- Carries a reel post and the strip guide's arm on the left of a benchtop crimping press.
- Datum: the line where the left side plate's outer face meets its rear edge, at the arm's mid-height.
- The side plate has two M6 threads 45 mm forward of the datum, 9 mm below and 13 mm above it. The plate ends 60 mm above.
- The post holder, 40 mm wide and 35 mm high, starts 8 mm out from the plate and reaches 32 mm forward. Its post stands 33 mm out and 18 mm forward.
- The guide arm, 35 mm high, has its front face level with the plate's rear edge. Two M6 screws, 17 mm out and 9 mm above and below, run through it into the holder.
- Loads: 5 kg of reels, 150 mm from the post in any direction; a 1.3 kg guide, centred 150 mm in front of the arm.
- Indoors; 600 a year.

Two faces at right angles have to be joined, so one bent angle does it: laser-cut from 4 mm S235, which takes an inside radius of 4 mm. That bend ends 8 mm out, just where the post holder begins.

For the outer leg, the worst load is reels hanging forward. They give 49 N x 166 mm = 8.1 N m about the outer leg, and the guide adds 1.9. The leg is 77.5 mm high, from the holder's underside to the top of the side plate, so the twist causes only about 10,000 / (77.5 x 4² / 3) = 24 N/mm².

The leg on the side plate is 55 mm long. It reaches past the holder, so that its two screws stay accessible, and 10 mm beyond their centres. The outer leg ends flush with the holder, 48 mm out.

The arm screws' holes come within 6 mm of the bend and would be pulled out of shape if cut in the flat. All four holes, 6.6 mm, are therefore drilled after bending.

The model, in CadQuery:

```python
"""Arm bracket.

The origin lies 100 mm to the right of the brief's datum and 195 mm forward of it, at the same height.
x points to the right, y to the rear and z up.
"""

import cadquery as cq

CLEAR = {3: 3.4, 4: 4.5, 5: 5.5, 6: 6.6, 8: 9, 10: 11}
FRAME_W = 200
OUTER = FRAME_W / 2
FRAME_BACK = 195
HEAD_Z = (256, 372)
ARM_Z = 312
ARM_H = 35
ANGLE_T, ANGLE_REACH, ANGLE_FRONT = 4, -148, 140
ANGLE_SCREWS = [(150, z) for z in (-9, 13)]
ARM_SCREWS = [(-117, z) for z in (-9, 9)]

x, y = -OUTER - ANGLE_T / 2, FRAME_BACK - ANGLE_T / 2
bend_x, bend_y = -OUTER - 2 * ANGLE_T, FRAME_BACK - 2 * ANGLE_T  # the inner radius is one thickness

bracket = (
    cq.Workplane("XY", origin=(0, 0, -ARM_H / 2))
    .moveTo(-OUTER, ANGLE_FRONT)
    .lineTo(-OUTER, bend_y)
    .tangentArcPoint((bend_x, FRAME_BACK), relative=False)
    .lineTo(ANGLE_REACH, FRAME_BACK)
    .lineTo(ANGLE_REACH, FRAME_BACK - ANGLE_T)
    .lineTo(bend_x, FRAME_BACK - ANGLE_T)
    .tangentArcPoint((-OUTER - ANGLE_T, bend_y), relative=False)
    .lineTo(-OUTER - ANGLE_T, ANGLE_FRONT)
    .close()
    .extrude(HEAD_Z[1] - ARM_Z + ARM_H / 2)
)

angle_holes = (
    cq.Workplane("YZ", origin=(x, 0, 0))
    .pushPoints(ANGLE_SCREWS)
    .circle(CLEAR[6] / 2)
    .extrude(ANGLE_T, both=True)
)
arm_holes = (
    cq.Workplane("XZ", origin=(0, y, 0))
    .pushPoints(ARM_SCREWS)
    .circle(CLEAR[6] / 2)
    .extrude(ANGLE_T, both=True)
)

result = bracket.cut(angle_holes).cut(arm_holes)
```
